A pull-up frame rests on the head trim of a door by a cross bar. With nobody hanging from it, a knock could push the bar off the ledge. We want a small loose keeper that stays on the trim and stops that, fitted without tools or screws.

Measure from the wall and from the trim's top edge. The trim is 20 to 25 mm deep and 70 mm tall, and a thin blade can be pushed down between it and the wall. The cross bar lies against the wall and, as it leans, takes up to 25.5 mm of depth. Its underside has a notch over the keeper, 100 mm long and 3 mm high. Lifting the frame by 15 mm must free it.

The keeper sees knocks only, never body weight. One per product, 100,000 a year.

A Z of flat strip meets this with two bends. One leg goes down behind the trim, a shelf crosses its top edge, and the other leg stands up in front of the cross bar.

It is stamped from 1 mm S355 and zinc plated. That is thin enough to slip behind the trim, and the shelf leaves 2 mm free under the notch. The bends have a 1.5 mm inside radius, over the strip's thickness, so they do not crack.

From the wall to the upright leg is 26 mm, which just takes the leaning bar. That leg is 16 mm high. With the notch at 3 mm, a lift of 13 mm frees the frame.

The lower leg reaches down 40 mm. Its last 16 mm narrow from 20 to 3 mm, so it starts easily behind tight trim. The upper corners are rounded by 2 mm.

CAD program (FreeCAD, mm):

```python
"""Safety wedge. The shelf lies on z = 0; the pointed leg goes down at -y, the leg that retains the cross bar up at +y.
z = 0 is the trim's top edge; y = 0 is midway between the legs, so the wall is at y = -13.5."""

import FreeCAD as App
import Part
from FreeCAD import Vector

WEDGE_T, WEDGE_W, WEDGE_R = 1, 20, 1.5
WEDGE_SHELF = 26  # room for the cross bar, which leans 16 degrees on the shallowest door frame
WEDGE_UP, WEDGE_DOWN = 16, 40  # a lift of 13 frees the cross bar
WEDGE_POINT, WEDGE_TIP, WEDGE_CORNER = 16, 3, 2

y, x = WEDGE_SHELF / 2, WEDGE_W / 2
y_in, y_out = y - WEDGE_T / 2, y + WEDGE_T / 2


def prism(points, direction):
    return Part.Face(Part.makePolygon(points + points[:1])).extrude(direction)


def fillet(solid, radius, centres):
    """Fillet the edges whose midpoints are given."""
    edges = [e for e in solid.Edges if any(e.CenterOfMass.distanceToPoint(c) < 1e-4 for c in centres)]
    return solid.makeFillet(radius, edges)


# the bent sheet: inner bends at WEDGE_R, outer bends one thickness larger
wedge = prism(
    [Vector(-x, py, pz) for py, pz in [
        (-y_out, -WEDGE_DOWN), (-y_out, WEDGE_T), (y_in, WEDGE_T), (y_in, WEDGE_UP),
        (y_out, WEDGE_UP), (y_out, 0), (-y_in, 0), (-y_in, -WEDGE_DOWN),
    ]],
    Vector(WEDGE_W, 0, 0),
)
wedge = fillet(wedge, WEDGE_R, [Vector(0, -y_in, 0), Vector(0, y_in, WEDGE_T)])
wedge = fillet(wedge, WEDGE_R + WEDGE_T, [Vector(0, -y_out, WEDGE_T), Vector(0, y_out, 0)])

# the outline seen from the front
shape = prism(
    [Vector(px, -WEDGE_SHELF, pz) for px, pz in [
        (-x, WEDGE_UP), (-x, WEDGE_POINT - WEDGE_DOWN), (-WEDGE_TIP / 2, -WEDGE_DOWN), (WEDGE_TIP / 2, -WEDGE_DOWN),
        (x, WEDGE_POINT - WEDGE_DOWN), (x, WEDGE_UP),
    ]],
    Vector(0, 2 * WEDGE_SHELF, 0),
)
shape = fillet(shape, WEDGE_CORNER, [Vector(-x, 0, WEDGE_UP), Vector(x, 0, WEDGE_UP)])

result = wedge.common(shape)
Part.show(result)
```
